- Holds a depth camera and the front cover strip ("brow") that it looks through, on a delivery robot's roof plate.
- Datum: roof's top face, z 0, on the centreline; y 0 at the brow's boss faces, y aft, mm.
- Roof: M3 threads at (±84, 15).
- Brow: four 7.5 mm bosses end at y 0, at x ±85 and ±120, z 18; 3.5 thread-forming screws from behind.
- Camera: 64 wide, 16 high, 14 deep, 55 g. The middle of its back is at (0, −8.8, 33.9), and it looks forward, 25° down. Two M3 threads, 45 apart; its lead plugs into the middle of the back, in a socket 12 × 7.
- The cap's underside is at z 43.
- Aim must hold over 10 mm sills.
- 1,000 needed each year.

Camera and window must stay in line, so one piece locates both. It is 2 mm steel, laser-cut and bent three times from one flat blank.

Two upright flanges, 85 mm wide each, stand with their faces at y 0 and take the brow's four screws. Between them a 64 mm tab carries the camera. It is bent by 65° instead of 90, which tips the camera 25° down without a wedge or an adjustment. A gap of 10 mm on either side separates it from the flanges.

The tab ends at z 42, 1 mm under the cap. A slot 14 mm wide, open at the top, clears the plug. Two screws through the foot hold everything to the roof, and are reached from above before the cap goes on. Zinc plating is enough under the cap.

The model, in CadQuery:

```python
"""Brow bracket. Two upright flanges, their faces at y = 0, carry the brow; the one between them leans forward with the upper camera."""

from math import cos, radians, sin
import cadquery as cq

SIDES = (1, -1)
FORE = (0, -1, 0)
CLEAR = {3: 3.4, 3.5: 3.9, 4: 4.5, 5: 5.5, 6: 6.6, 8: 9}  # clearance holes by screw size
CAMERA, CAMERA_HOLES, BRACKET_T = (64, 14, 16), 45, 2
BROW_BRACKET_Y, BRACKET_FOOT = -220, 15
FLOOR_Z = 284
TIER = 320
ROOF_Z = FLOOR_Z + 2 * TIER
BROW_FEET = [(s * 84, BROW_BRACKET_Y + BRACKET_FOOT) for s in SIDES]
EYE_TILT, EYE_LENS = 25, (0, -241.5, 952)  # the upper camera sees the floor from 0.8 m ahead
BROW_SCREWS = [(s * x, 942) for x in (85, 120) for s in SIDES]


def polar(r, angle):
    return cq.Vector(r * cos(radians(angle)), r * sin(radians(angle)))


def flange(at, width, height, t, angle=90):
    """A bend of radius t and its leg. at: the middle of the sheet's edge, on the inside face; height: the leg's straight length plus t."""
    centre = cq.Vector(0, t)
    inner, outer = (centre + polar(r, angle - 90) for r in (t, 2 * t))
    inner_mid, outer_mid = (centre + polar(r, angle / 2 - 90) for r in (t, 2 * t))
    leg = polar(height - t, angle)
    return (
        cq.Workplane(cq.Plane(origin=at, xDir=FORE, normal=(-1, 0, 0)))
        .moveTo(0, 0)
        .threePointArc(inner_mid.toTuple()[:2], inner.toTuple()[:2])
        .lineTo(inner.x + leg.x, inner.y + leg.y)
        .lineTo(outer.x + leg.x, outer.y + leg.y)
        .lineTo(outer.x, outer.y)
        .threePointArc(outer_mid.toTuple()[:2], (0, -t))
        .close()
        .extrude(width / 2, both=True)
    )


t, half, gap = BRACKET_T, BROW_SCREWS[2][0] + 7, CAMERA[0] / 2 + 6
tilt = radians(EYE_TILT)
# the middle of the upper camera's back
eye = (
    0,
    EYE_LENS[1] - BROW_BRACKET_Y + CAMERA[1] * cos(tilt),
    EYE_LENS[2] - ROOF_Z + CAMERA[1] * sin(tilt),
)
y, z = eye[1], eye[2] - 2 * t
root = y + (2 * t + z * sin(tilt)) / cos(tilt)
leg = (root - y) * sin(tilt) + z * cos(tilt) + CAMERA[2] / 2

window = cq.Workplane("XY").rect(2 * gap, 2 * root).extrude(t)
feet = (
    cq.Workplane("XY")
    .pushPoints([(x, BRACKET_FOOT) for x, _ in BROW_FEET])
    .circle(CLEAR[3] / 2)
    .extrude(t)
)
part = (
    cq.Workplane("XY")
    .center(0, 2 * t + 11)
    .rect(2 * half, 22)
    .extrude(t)
    .cut(window)
    .cut(feet)
)
for s in SIDES:
    part = part.union(
        flange((s * (half + gap + 4) / 2, 2 * t, t), half - gap - 4, BROW_SCREWS[0][1] - ROOF_Z + 5, t)
    )
part = part.union(flange((0, root, t), CAMERA[0], leg + t, t, 90 - EYE_TILT))

camera_back = cq.Plane(origin=eye, xDir=(-1, 0, 0), normal=(0, cos(tilt), sin(tilt)))
camera_holes = (
    cq.Workplane(camera_back)
    .pushPoints([(s * CAMERA_HOLES / 2, 0) for s in SIDES])
    .circle(CLEAR[3] / 2)
    .extrude(t)
)
brow_holes = (
    cq.Workplane("XZ")
    .pushPoints([(x, z - ROOF_Z) for x, z in BROW_SCREWS])
    .circle(CLEAR[3.5] / 2)
    .extrude(-t)
)
plug = cq.Workplane(camera_back).center(0, (CAMERA[2] - 5) / 2).rect(14, CAMERA[2] + 5).extrude(t)  # for the plug

result = part.cut(camera_holes).cut(brow_holes).cut(plug)
```
